Inside the rear wall of a medical cart, live terminals of the mains inlet lie below two ventilation openings. If liquid gets in there, it must not run onto the terminals. Please design a shelter for them; we need 150 a year.

Datum is the wall's inner face and the inlet's centre. The inlet passes a 28.5 × 48 mm hole (48 upright) and reaches 52 mm inward. Its two M3 screws come through the wall 40 mm apart, level with the centre, and have length for another 2 mm of material and a nut. The mains lead leaves straight inward and then rises, with its near side 88 mm from the wall. A 2 mm lead of the 48 V supply climbs past the inlet too, with its near side 84 mm from the wall. There is free width of 64 mm to each side, and the lowest fan begins 95 mm above the centre.

The air is warm and dry in normal use. The shelter must go on after the inlet is fitted.

Water has to be led past the terminals on both sides and beyond their ends. A ridged roof does that; a flat one would hold a puddle.

I print it in PA12, which insulates and needs no tool. The roof is 70 mm wide, falls 20° each way from a ridge 42 mm above the inlet's centre, and ends in short upright skirts. It reaches 80 mm inward: 28 mm past the terminals, yet 4 mm short of the nearest lead, that of the 48 V supply. All walls are 2 mm.

The back plate takes the inlet's own two screws through 3.4 mm holes, so the wall needs no more holes. It stops 8 mm below the centre, and the inlet's cut-out runs out through that lower edge. What remains is a leg on each side of the inlet, and the open bottom leaves the terminals reachable for checking.

The roof alone leaves two ways in. Behind a back plate that lies dry on the wall, water that runs down the wall can creep to the inlet, and along that to the terminals. So the hood goes on with a bead of neutral-cure silicone on the plate's back, along both slopes of the roof and down both sides, past which the water runs off. Whoever takes the hood off has to lay a new bead.

The other way is the mains lead: where it rises outside the roof straight from the inlet, water on it runs down to the terminals. No roof stops that, so I ask the wiring's designer for a drip loop. The lead turns down under the roof, hangs 40 mm below the point where it leaves the inlet, so that drops fall off there, and only then rises, with its near side 108 mm from the wall instead of 88. The hood's open bottom lets the loop through. Without the loop, the hood doesn't keep the terminals dry.

The model, in build123d:

```python
"""Drip hood. A roof over the mains inlet and its terminals, held by the inlet's screws; z = 0 is the rear cover's inner face, and y runs up."""

import math
from build123d import *

CLEAR = {2: 2.4, 2.5: 2.9, 3: 3.4, 4: 4.5, 5: 5.5, 6: 6.6, 8: 9, 12: 13.5}
INLET_AT, INLET_HOLE, INLET_SCREWS = (0, 305), (28.5, 48), 40  # IEC 60320 C14 with switch, fuses and filter


def tan(a):
    return math.tan(math.radians(a))


def moved_in(corners, by):
    """Corners (u, v, radius) of an outline whose sides are each moved inward by one distance, or by one of a list."""
    n, out = len(corners), []
    by = by if isinstance(by, (list, tuple)) else [by] * n
    way = math.copysign(1, sum(a[0] * b[1] - a[1] * b[0] for a, b in zip(corners, [*corners[1:], corners[0]])))
    for k, (u, v, r) in enumerate(corners):
        a, b = (Vector(q[0] - p[0], q[1] - p[1]).normalized() for p, q in ((corners[k - 1], corners[k]), (corners[k], corners[(k + 1) % n])))
        turn = a.X * b.Y - a.Y * b.X
        shift = (b * by[k - 1] - a * by[k]) * (way / turn)
        out.append((u + shift.X, v + shift.Y, r and max(r - math.copysign(1, turn * way) * (by[k - 1] + by[k]) / 2, 0.5)))
    return out


def outline(corners, inset=0, plane=Plane.XY):
    """A sketch from corners (u, v) or (u, v, radius)."""
    corners = [(*c, 0)[:3] for c in corners]
    corners = moved_in(corners, inset) if inset else corners
    with BuildSketch(plane) as sketch:
        Polygon(*[c[:2] for c in corners], align=None)
        for u, v, r in corners:
            if r:
                fillet(sketch.vertices().sort_by_distance((u, v, 0))[0], r)
    return sketch.sketch


def oblong(width, height, radius=0, at=(0, 0)):
    return [(at[0] + a * width / 2, at[1] + b * height / 2, radius) for a, b in ((-1, -1), (1, -1), (1, 1), (-1, 1))]


def slab(corners, start, end, plane=Plane.XY, mode=Mode.ADD, inset=0):
    """Extrudes an outline between two heights above a plane."""
    return extrude(outline(corners, inset, plane.offset(start)), end - start, dir=plane.z_dir, mode=mode)


def rounds(points, d, start, end, plane=Plane.XY, mode=Mode.ADD):
    """Cylinders between two heights above a plane."""
    with Locations(plane.offset((start + end) / 2)), Locations(*points):
        Cylinder(d / 2, abs(end - start), mode=mode)


def holes(points, d, start, end, plane=Plane.XY):
    rounds(points, d, start, end, plane, Mode.SUBTRACT)


def inlet_screws():
    return [(INLET_AT[0] + side * INLET_SCREWS / 2, INLET_AT[1]) for side in (-1, 1)]


HOOD, HOOD_RIDGE, HOOD_SLOPE, HOOD_WALL = (70, 80), 42, 20, 2  # width and reach; the ridge is measured from the inlet's middle

half, eaves = HOOD[0] / 2, HOOD_RIDGE - HOOD[0] / 2 * tan(HOOD_SLOPE)
gable = lambda foot: [(-half, foot), (half, foot), (half, eaves, 4), (0, HOOD_RIDGE, 4), (-half, eaves, 4)]
with BuildPart() as part:
    slab(gable(eaves - 10), -HOOD[1], 0)
    slab(gable(eaves - 10), -HOOD[1], 0, mode=Mode.SUBTRACT, inset=[0] + [HOOD_WALL] * 4)
    slab(gable(-8), -HOOD_WALL, 0)  # bedded in silicone along its slopes and sides
    slab(oblong(*INLET_HOLE, 3), -HOOD_WALL, 0, mode=Mode.SUBTRACT)
    holes([(x, 0) for x, _ in inlet_screws()], CLEAR[3], -HOOD_WALL, 0)

result = part.part
```
